Small part, 6,000 a year, three to a product. It supports the front of a removable baby-changing tray on a chest, and keeps that front from lifting.

Datum: the underside of the chest's top, at its front edge; y runs back, z up.

The tray's board, 12 thick, lies in front, from y -85 to -0.8, with its underside at z 3. This part fixes under it with 3.5 x 12 screws. Behind the edge, a pine rail has its upper face at z 0, from y 2 to 30. Above the rail, the top has a notch 38 wide, 20 deep and 4 high, and this part must slide in and out of it from the front.

A drawer front passes at z -3, so nothing may hang below z 0.

Load: 250 N, down on the rail or up against the notch. The board's end walls take its twist. Indoors, sometimes damp from wiping.

Only 3 mm of height is free under the board, and the part must carry 250 N there, so it is steel: S355MC, 3 mm thick, 32 x 45. A flat blank at this number suits a stamping die. Tumbling takes off the burrs, and zinc plating resists the damp.

It reaches 14 mm behind the top's edge. If the whole load bears down on the rail at the tip, 14.8 mm from the board, the stress is 250 x 14.8 / (32 x 3² / 6) = 77 MPa, well under the steel's yield.

Up against the notch, the board's edge no longer backs the part, and it bends at its screws, 29 mm from the tip. The countersunk holes leave a section modulus of 31 mm³ there, so the stress is 250 x 29 / 31 = 234 MPa. DC01, the common steel for stampings, may yield at 140 MPa and could bend there. S355MC yields at 355 MPa or more, 1.5 times the stress, so the tongue is made of that.

In the notch it has 3 mm play at each side, 1 above and 6 behind, so it slides home easily. The corners are rounded at 3 mm.

Two screws, 18 apart, stop it from turning. They are countersunk to lie flush, clear of the drawer front. An upward pull on the tray loads them in tension. The part's front end, 16 mm from them, pries against the board, so together they may have to hold 250 x 45 / 16 = 703 N. Their hold in 9 mm of board is still to be tested.

The part in CadQuery (millimetres):

```python
"""Tray tongue. Origin: on its underside, below the top's front edge."""

import cadquery as cq

PANEL = 15
SCREW_PLAY = 0.5  # of a wood screw in its clearance hole
RUNNER_SCREW_D = 3.5
LIP_T = 12
CORNER_R = 3
TONGUE_W = 32
TONGUE_L = 45
TONGUE_IN = 14
TONGUE_SCREWS, TONGUE_SCREW_Y = 18, -15
TONGUE_T = PANEL - LIP_T  # in S355MC: DC01 could bend at the screws
HANDS = (-1, 1)  # left, right
TONGUE_HOLES = [(end * TONGUE_SCREWS / 2, TONGUE_SCREW_Y) for end in HANDS]

underside = cq.Plane(origin=(0, 0, 0), xDir=(-1, 0, 0), normal=(0, 0, -1))

tongue = (
    cq.Workplane("XY", origin=(0, TONGUE_IN - TONGUE_L, 0))
    .box(TONGUE_W, TONGUE_L, TONGUE_T, centered=(True, False, False))
    .edges("|Z")
    .fillet(CORNER_R)
    .copyWorkplane(cq.Workplane(underside))
    .pushPoints(TONGUE_HOLES)
    .cskHole(RUNNER_SCREW_D + SCREW_PLAY, 2 * RUNNER_SCREW_D, 90)
)

result = tongue
```
